- Job: press sideways on the inside of a towel holder's cover, so that it sits centred on its wall plate and doesn't rattle. One works on each side, and the same piece must fit both.
- Plate: two blind round sockets, 18 mm between centres and 5.5 mm deep, 3.0 mm across at the mouth and 2.9 at the floor. Each opens towards the other through a gap 2.2 mm wide at the mouth and 1.6 at the floor. Between them the plate is cut away to at least 1.1 mm behind the line of centres.
- Cover: its inner side comes to rest 3.3 mm in front of that line. It slides on along the sockets' axes, then drops 3.8 mm.
- Push wanted: 0.3 mm of spring travel. Solid stops limit the cover's play to 0.2 mm to either side, so a knock adds no more than that to the travel.
- Damp air, fitted once, rarely disturbed. 30,000 a year, pressed in by hand.

A spring this small, with pegs to grip and a nose to slide on, is simplest as one acetal moulding. Acetal is springy, slippery and unharmed by damp.

Two pegs press into the 3.0 mm sockets. Plain 3.1 mm pegs can't be pressed in by hand: they are 0.1 mm too big at the mouth and 0.2 mm at the floor, and have no lead-in. Solid acetal yields under such a squeeze, and at some 70 MPa on 39 mm² with a friction of 0.2, each peg needs about 500 N. The pegs are therefore 2.8 mm, with 0.3 mm chamfers at both ends and three pointed ribs along each, 3.05 mm across their crests, one of them opposite the leaf. Only the ribs' crests are then crushed, by 0.05 mm on average. With 60° points, that makes three flats 0.06 mm wide and 5 mm long, or 0.9 mm² on each peg. Even at twice the yield, 140 MPa, a peg needs only 25 N and the clip 50 N, which a thumb can give. A leaf 1.2 mm thick and 5.5 mm wide joins the pegs, and passes through the gaps in the sockets. In its middle a 2 mm thick nose reaches 3.6 mm from the line of centres, so the cover pushes it back by 0.3 mm.

About 15 mm of leaf lies between the pegs. The nose stiffens the middle 2 mm, which leaves 6.6 mm free to bend on each side of it. With both ends held, the worst case, the strain is 6 × 0.3 × 0.6 / 6.6² = 2.5 %, which I accept for a spring bent once and left. A knock takes the travel to 0.5 mm and the strain to 4.1 % for a moment, still short of acetal's yield at 8 % or more. Its push will fade somewhat with time.

The nose slopes at 30° at both ends. The cover therefore rides up on it whichever way round the clip is fitted, and one piece does for both sides. The mould parts through the middle of the leaf, with no undercut.

The part in CadQuery (millimetres):

```python
"""Side clip. The origin is the middle of the leaf, and the nose points to +x"""

from math import radians, tan
import cadquery as cq

LEG_W, LEG_T = 40, 12
CORE_DRAFT = 2
PLATE_T = 8.5
PLATE_WEB = 3
CLIP_X = 12.3
CLIP_SPAN = 18
CLIP_T = 1.2
CLIP_W = PLATE_T - PLATE_WEB
CLIP_PRESS = 0.3
PEG_D, PEG_LEAD = 2.8, 0.3  # without the ribs; chamfer at both ends
PEG_CREST_D = 3.05  # across the crests of the ribs
NOSE_T, NOSE_LEAD, NOSE_ANGLE = 2, 1, 30
CLIP_Y = CLIP_W / 2 - PLATE_T
FACE_WALL = 2.5
SIDE_WALL = 4.5
POCKET_W, POCKET_DEPTH = LEG_W - 2 * SIDE_WALL, LEG_T - FACE_WALL

side = POCKET_W / 2 + (POCKET_DEPTH + CLIP_Y) * tan(radians(CORE_DRAFT))

# Leaf and pegs
leaf = cq.Workplane("XZ").rect(CLIP_T, CLIP_SPAN).extrude(CLIP_W / 2, both=True)
# A triangle's corners stand out of each peg as crush ribs, one of them opposite the leaf
end = cq.Workplane("XZ", origin=(0, CLIP_W / 2, CLIP_SPAN / 2))
ribs = end.transformed(rotate=(0, 0, 90)).polygon(3, PEG_CREST_D).extrude(CLIP_W)
# The chamfers run on over the ribs
leads = end.circle(PEG_D / 2 + PEG_LEAD).extrude(CLIP_W).edges("%CIRCLE").chamfer(2 * PEG_LEAD)
peg = end.circle(PEG_D / 2).extrude(CLIP_W).union(ribs).intersect(leads)
pegs = peg.union(peg.rotate((0, 0, 0), (0, 1, 0), 180))

# Nose with a lead-in from either side
tip, run = side + CLIP_PRESS - CLIP_X, NOSE_LEAD / tan(radians(NOSE_ANGLE))
nose = (
    cq.Workplane("XY")
    .polyline([
        (0, -CLIP_W / 2),
        (tip - NOSE_LEAD, -CLIP_W / 2),
        (tip, run - CLIP_W / 2),
        (tip, CLIP_W / 2 - run),
        (tip - NOSE_LEAD, CLIP_W / 2),
        (0, CLIP_W / 2),
    ])
    .close()
    .extrude(NOSE_T / 2, both=True)
)

result = leaf.union(pegs).union(nose)
```
